A 14 kg battery is lowered by hand into its holder on a drone, and two guides, one at each end, must lead it down. This is the guide. It stands on the face of a metal bar, 8 mm thick and 82 mm high; take the bar's mid-height as zero.

M4 screws, 16 mm long, come through the bar from behind at +20 and -20 mm. The battery's end has an upright groove, 16 mm wide, whose floor lies 12.5 mm from the bar's face. The groove flares at its foot and reaches up to +70 mm when the battery is seated. The guide passes a 17 mm wide cut-out in the plate on top of the bar.

The user cannot see the groove while lowering, so the guide has to catch the battery before it enters the holder. Dust and dried spray collect here, and nobody will grease it. 600 a year.

It has to slide dry, in dirt, at every change of battery. Acetal does that without grease and takes up hardly any water. The useful shape is all in the side view, so it is laser-cut from 15 mm plate, and the plate's thickness becomes the guide's width. That leaves 0.5 mm on each side of the groove. Plate as extruded can be over 1 mm too thick and would jam there, so it must be planed to 15 mm, within 0.2 mm, before it is cut. The depth of 12 mm leaves 0.5 mm to the groove's floor.

The guide runs from the bar's lower edge at -41 mm to +66 mm, so 25 mm stands above the bar and meets the battery first. Over the top 20 mm it slopes back by 9 mm, which centres a battery that comes down out of line. The lower front corner is bevelled too.

Two M4 threads are cut from the back. The screws reach 8 mm into the plastic, twice their diameter, and no head stands in the battery's way.

The model, in CadQuery:

```python
"""Pack runner. Flat as it is cut: x from its back toward the pack, y upward from the bar's middle."""

import cadquery as cq

ARM_Z = 692  # the bar's mid-height over the floor
FORK_H = 82
RUNNER = (12, 15)
RUNNER_TOP = 758
RUNNER_RAMP = (9, 20)
RUNNER_SCREWS = (-20, 20)
BAR = (8, FORK_H)


top = RUNNER_TOP - ARM_Z
runner = (
    cq.Workplane("XY")
    .polyline([
        (0, -BAR[1] / 2),
        (RUNNER[0] - 2, -BAR[1] / 2),
        (RUNNER[0], 4 - BAR[1] / 2),
        (RUNNER[0], top - RUNNER_RAMP[1]),
        (RUNNER[0] - RUNNER_RAMP[0], top),
        (0, top),
    ])
    .close()
    .extrude(RUNNER[1])
    .copyWorkplane(cq.Workplane("YZ", origin=(RUNNER[0], 0, RUNNER[1] / 2)))
    .pushPoints([(y, 0) for y in RUNNER_SCREWS])
    .hole(4)
)

result = runner
```
